One sling and one wall bolt pull at the upper left rear corner of our drive's chassis, which is 2 mm sheet. Reinforce that corner from inside. Datum: chassis centre x 0, back y 0 (front −y), feet z 0.

The side's inner face is x −213 and its upper edge z 945; tabs bend inward from z 946. The rear sheet's front face is y −4.

The sling's hole is 22 mm, at y −116, z 925. The hoist takes 172 kg on two such holes, so 844 N upward on each, and the slings lean inward to one hook. An M10 wall bolt passes at x −175, z 935; its head enters through a 24 mm eye at z 912. It bears half of 172 kg, 844 N. M6 studs pass at x −197, z 884 and 920.

Keep clear of the deck: its side flange ends at z 868, its upper tab begins at y −146, and its edge is at x −208.5. We build 2,000 drives a year, one piece in each.

The sling pulls on the side and the wall bolt on the back, so one angle that lines both faces also ties them together. It is 3 mm galvanised steel, laser-cut and bent once.

The angle is 75 mm high, from z 870 to 945. That leaves 2 mm above the deck's flange and 1 mm below the tabs' bends. The side leg reaches y −140, 24 mm past the sling hole's centre and 6 mm short of the deck's tab. At 3 mm thick it stays 1.5 mm clear of the deck's edge.

Above the sling's hole stand 9 mm of metal, 5 mm thick with the side. The shear there is 844 / (2 x 9 x 5) = 9.4 N/mm². The inward pull bends the wall, and there the second layer counts for more: (2³ + 3³) / 2³ makes it 4.4 times as stiff as the side alone.

The rear leg is 58 mm wide and repeats the keyhole and the stud holes. Three rivets hold the side leg.

CAD program (OpenSCAD, mm):

```openscad
// Left hanger.

$fn = 96;

SHEET = 2;
THICK = 3;
RIVET_HOLE = 4.9;
HALF = 215;
TOP = 950;
INSIDE = HALF - SHEET;
WEB_TOP = TOP - 5;
BACK_FLANGE_X = 155;
DUCT_REAR = -2 * SHEET;
LIFT_D = 22;
LIFT_HIGH = [-116, 925];
WALL_D = 11.5;  // M10 on 350 x 920
WALL_X = 175;
WALL_Z = 15;
RAIL_H = 80;
KEYHOLE_D = 24;  // the drive is hung on the upper two bolts, and the lower two lock it
KEYHOLE_DROP = 23;
STUD_X = 197;
STUD_Z = [30, 66];
STUD_HOLE = 6.6;
HANGER_Y = -140;
HANGER_RIVETS = [[-20, 899], [-50, 899], [-90, 909]];
eps = 0.01;

function arc(centre, r, from, to, steps = $fn / 4) =
    [for (i = [0 : steps])
        let (a = from + (to - from) * i / steps)
        centre + r * [cos(a), sin(a)]];

// The section of the angle that lines the chassis' rear corner.
module corner_angle(reach) {
    bend = [INSIDE - 2 * THICK, DUCT_REAR - 2 * THICK];
    polygon(concat(
        [[INSIDE, reach]],
        arc(bend, 2 * THICK, 0, 90),
        [[BACK_FLANGE_X, DUCT_REAR], [BACK_FLANGE_X, DUCT_REAR - THICK]],
        arc(bend, THICK, 90, 0),
        [[INSIDE - THICK, reach]]
    ));
}

// Holes through the side, at points (y, z).
module side_holes(d, points) {
    for (p = points)
        translate([INSIDE - THICK - eps, p[0], p[1]])
            rotate([0, 90, 0])
                cylinder(d = d, h = THICK + 2 * eps);
}

// From the wall bolt's hole, a slot down to an eye that passes its head.
module keyhole() {
    hull()
        for (drop = [0, KEYHOLE_DROP])
            translate([WALL_X, TOP - WALL_Z - drop]) circle(d = WALL_D);
    translate([WALL_X, TOP - WALL_Z - KEYHOLE_DROP]) circle(d = KEYHOLE_D);
}

// The holes for the wall bolt and for the M6 studs.
module wall_holes() {
    translate([0, DUCT_REAR + eps, 0])
        rotate([90, 0, 0])
            linear_extrude(THICK + 2 * eps) {
                keyhole();
                for (z = STUD_Z)
                    translate([STUD_X, TOP - z]) circle(d = STUD_HOLE);
            }
}

module right_hanger() {  // doubles the side at the lifting eye and the wall bolt
    difference() {
        translate([0, 0, TOP - RAIL_H])
            linear_extrude(WEB_TOP - (TOP - RAIL_H))
                corner_angle(HANGER_Y);
        side_holes(LIFT_D, [LIFT_HIGH]);
        side_holes(RIVET_HOLE, HANGER_RIVETS);
        wall_holes();
    }
}

mirror([1, 0, 0]) right_hanger();
```
